Inside the dirty-water tank of a floor scrubber, tube struts keep the walls apart when the suction hose blocks. Two struts come in from the left and right on one line, and this part joins them in the middle. Their tubes are 16 mm in diameter and stop 12 mm short of the centre on each side. Each has a cross hole for an M6 bolt 40 mm from the centre. A third tube of the same size crosses at right angles on top of the joint, and is held by one M6 bolt through the centre, whose nut sits in the gap between the tube ends.

Each side strut pushes with up to 1,900 N, and 7 N m of bending reaches the joint. Detergent and grit surround it. One per machine makes 400 a year.

The side struts are clamped between two flat strips of the same kind, and the crossing tube is bolted on top of the upper one. They live in dirty water with detergent, so they are stainless steel 304, cut by laser with their holes.

One strip alone, above the side tubes, is too weak. Its weakest section is at the middle hole. A strip 25 mm wide and 5 mm thick, less a 6.6 mm hole, leaves 92 mm². The thrust gives 21 MPa there and the 7 N m of bending 91 MPa. But the side tubes' axis lies 10.5 mm below the middle of the strip's thickness, so the thrust bends the strip too, by 20 N m, which gives another 260 MPa. That is up to 372 MPa together, and the steel yields at about 210 MPa.

So one strip can bend for good when the hose blocks, and the second lies under the side tubes, on the same two outer bolts. The thrust then runs midway between the strips and gives 10 MPa in each, and the 7 N m adds 4 MPa. Even if the bolts slip and each strip bends by itself, the 7 N m adds only 46 MPa, which makes 56 MPa. That takes two strips per machine, 800 a year. The model below is one of them.

The assembly's designer is asked to place the second strip and to make the two outer bolts M6 x 35 instead of M6 x 30: two strips and a tube are 26 mm thick, and a lock nut takes 7 mm more. The nut in the gap is tightened before the lower strip goes on, while a spanner still reaches it from below.

The three holes lie in line, 40 mm apart, and are 6.6 mm for M6 bolts. In the lower strip the middle one stays empty, so that both strips are the same part. The strip is 110 mm long, which leaves 15 mm beyond the outer holes. It is wider than the 16 mm tubes, so they bear on it along their full contact line. The corners are rounded to 4 mm, because hands reach in here to clean.

The part in OpenSCAD (millimetres):

```openscad
// Strut plate. Two of them clamp the side tubes, one above and one below.

$fn = 96;

wide = 25;
long = 110;
t = 5;
bolt = 40;       // spacing of the bolt holes
corner = 4;
clearance = 6.6; // M6
eps = 0.01;

module outline() {
    offset(r = corner)
        square([wide - 2 * corner, long - 2 * corner], center = true);
}

difference() {
    linear_extrude(height = t)
        outline();

    for (y = [-bolt, 0, bolt])
        translate([0, y, -eps])
            cylinder(d = clearance, h = t + 2 * eps);
}
```
